At the lower end of a toy car's shock absorber, this piece joins a steel rod to the axle and supports the spring. Its datum is the centre of the axle screw, which has a 4 mm shoulder 6 mm long; the piece must rock 16° to any side on it. The rod lies on the shock's axis, has an M2.5 thread 8.5 mm long and ends 9.5 mm from the datum. The spring seats at 10.5 mm, is 13 mm outside with 1.2 mm wire, and pushes with 20 to 34 N. At full length the rod holds that push back, so 20 N pulls on the thread. The guide above comes down to 32 mm from the datum. It should look like gold metal. 200,000 a year.

The rod must not pull out or work loose, and it has to be screwed in against the spring during assembly. A tapped M2.5 hole does that without glue. The rod is held over 8.5 mm of thread, more than three diameters, and 20 N is little for that in ABS. The hole is tapped 1 mm deeper than the rod goes, so the rod stops on its thread's run-out and not on the bottom.

The foot is 18 mm long from eye to end, which leaves 14 mm to the guide at full bump. A 15 mm flange carries the spring, and a collar above it, 10.1 mm across, centres the coil.

A hole with a 4.2 mm waist, flared by 18° both ways, lets the eye rock on its screw. The moulding splits along its axis, a side core forms the hole for tapping, and a metallised film gives the gold.

The model, in FreeCAD:

```python
"""Shock foot. Tapped M2.5 for the rod."""

import FreeCAD as App
import Part
from FreeCAD import Vector
from math import radians, tan

SEAT_Z = 10.5
SEAT_R = 7.5
FOOT_L = 18
SHOCK_EYE_D = 9.4
ROD_D = 2.5
ROD_START = 9.5
GLAND_D = 6.6
ROD_PITCH = 0.45
ROD_TAP_L = 1
SPRING_D = 13
SPRING_WIRE = 1.2
EYE_HALF, EYE_WAIST, EYE_TILT = 2.25, 4.2, 18


def pilot(at, depth, d):
    """A hole with a lead-in, here for the rod's thread."""
    down = App.Placement(at, App.Rotation(Vector(1, 0, 0), 180))
    return turned([(0, 0), (d / 2 + 0.35, 0), (d / 2, 0.5), (d / 2, depth), (0, depth)], down)


def turned(profile, place=App.Placement()):
    """An (r, z) profile revolved about the z axis of place."""
    points = [Vector(r, 0, z) for r, z in profile]
    face = Part.Face(Part.makePolygon(points + points[:1]))
    solid = face.revolve(Vector(0, 0, 0), Vector(0, 0, 1), 360)
    solid.Placement = place
    return solid


def loose_eye(place, d):
    """An eye whose waisted hole lets it rock on a shoulder screw; gives the eye and its hole."""
    mouth = EYE_WAIST / 2 + EYE_HALF * tan(radians(EYE_TILT))
    eye = turned([(0, -EYE_HALF), (mouth + 0.1, -EYE_HALF), (d / 2 - 0.3, -1.85), (d / 2, 0), (d / 2 - 0.3, 1.85), (mouth + 0.1, EYE_HALF), (0, EYE_HALF)], place)
    waist = turned([(0, -EYE_HALF), (mouth, -EYE_HALF), (EYE_WAIST / 2, 0), (mouth, EYE_HALF), (0, EYE_HALF)], place)
    return eye, waist


def shock_end(length, r):
    """An eye with its neck, spring seat and spigot along z."""
    outline = [(-2.6, 2), (2.6, 2), (3.4, SEAT_Z - 1.5), (-3.4, SEAT_Z - 1.5)]
    points = [Vector(x, 1.8, z) for x, z in outline]
    neck = Part.Face(Part.makePolygon(points + points[:1])).extrude(Vector(0, -3.6, 0))
    eye, waist = loose_eye(App.Placement(Vector(0, 0, 0), App.Rotation(Vector(1, 0, 0), 90)), SHOCK_EYE_D)
    seat_r = SPRING_D / 2 - SPRING_WIRE
    seat = turned([(0, SEAT_Z - 2.9), (SEAT_R, SEAT_Z - 2.2), (SEAT_R, SEAT_Z - 0.15), (seat_r, SEAT_Z), (seat_r - 0.25, SEAT_Z), (seat_r - 0.25, SEAT_Z + 4),
                   (r, SEAT_Z + 4.8), (r, length - 0.2), (GLAND_D / 2 + 0.4, length), (0, length)])
    rims = [e for e in seat.Edges if isinstance(e.Curve, Part.Circle) and abs(e.Curve.Radius - SEAT_R) < 1e-4]
    seat = seat.makeFillet(0.6, rims)
    return neck.fuse(eye).cut(waist).fuse(seat).removeSplitter()


depth = FOOT_L - ROD_START + ROD_TAP_L
part = shock_end(FOOT_L, 4.9)
part = part.cut(pilot(Vector(0, 0, FOOT_L), depth, ROD_D))
part = part.cut(Part.makeCylinder((ROD_D - ROD_PITCH) / 2, depth + 1, Vector(0, 0, FOOT_L), Vector(0, 0, -1)))

result = part.removeSplitter()
Part.show(result)
```
